The front of a three-jaw gripper has an open centre that chips could enter, and during assembly the cam can fall out of it. A cover is needed, flush with the guide's face. Sizes in mm, from the centre line.
- Guide: recess 33 across, 1.5 deep, with M2 threads on a 24 circle at 30°, 150°, 270°.
- Jaws at 90°, 210°, 330°: 7.94 wide, inner ends at radius 11 when closed, moving 4.45 outward; slots 8 wide.
- A 7.5 tube slides through the centre.
- The cam comes to 1.9 behind the guide's face.
- Screws: countersunk M2 x 6, heads 3.8 across, not to stand proud.
- Coolant splash; no working load; 1,000 a year.

Nothing loads this cover, so one flat piece will do. Stainless 304 stands the coolant, and laser cutting makes the outline with no tool to pay for. Tumbling takes off the burrs.

It is 1.5 mm thick to fill the recess, which leaves 0.4 mm to the cam at its foremost. I keep a gap of 0.3 mm to whatever surrounds it: 32.4 mm across in the 33 mm recess, an 8.1 mm hole round the tube, and notches 8.6 mm wide that end 0.3 mm short of the closed jaws. That is wide enough never to rub and stops most chips while the jaws are closed; each open jaw leaves a gap of 4.75 mm.

The three holes are 2.4 mm, countersunk to 4.4 mm. That is where the cone of an M2 head would end if its rim were not cut back to 3.8 mm, so the heads come level with the surface and not proud of it. The sinks go 1 mm deep and leave half a millimetre of straight hole.

CAD program (CadQuery, mm):

```python
"""End plate. Origin: the rear face."""

import cadquery as cq

JAW_ANGLE = 90  # the first of three, seen from the jaw end
MOUNT_ANGLE = 30
SLOT_W = 8
RECESS_D = 33
PLATE_GAP = 0.3  # to the recess, the jaws and the tube
PLATE_T = 1.5
SCREW_CIRCLE = 24
SCREW_SINK = 4.4
SCREW_HOLE = 2.4
JAW_R = 21
JAW_L = 20
NOSE_D = 7.5
PLATE_D, PLATE_HOLE = RECESS_D - 2 * PLATE_GAP, NOSE_D + 2 * PLATE_GAP

plate = (
    cq.Workplane("XY")
    .circle(PLATE_D / 2)
    .extrude(PLATE_T)
    .faces(">Z")
    .workplane()
    .polarArray(JAW_R, JAW_ANGLE, 360, 3)
    .rect(JAW_L + 2 * PLATE_GAP, SLOT_W + 2 * PLATE_GAP)
    .cutThruAll()
    .faces(">Z")
    .workplane()
    .hole(PLATE_HOLE)
    .polarArray(SCREW_CIRCLE / 2, MOUNT_ANGLE, 360, 3)
    .cskHole(SCREW_HOLE, SCREW_SINK, 90)
)

result = plate
```
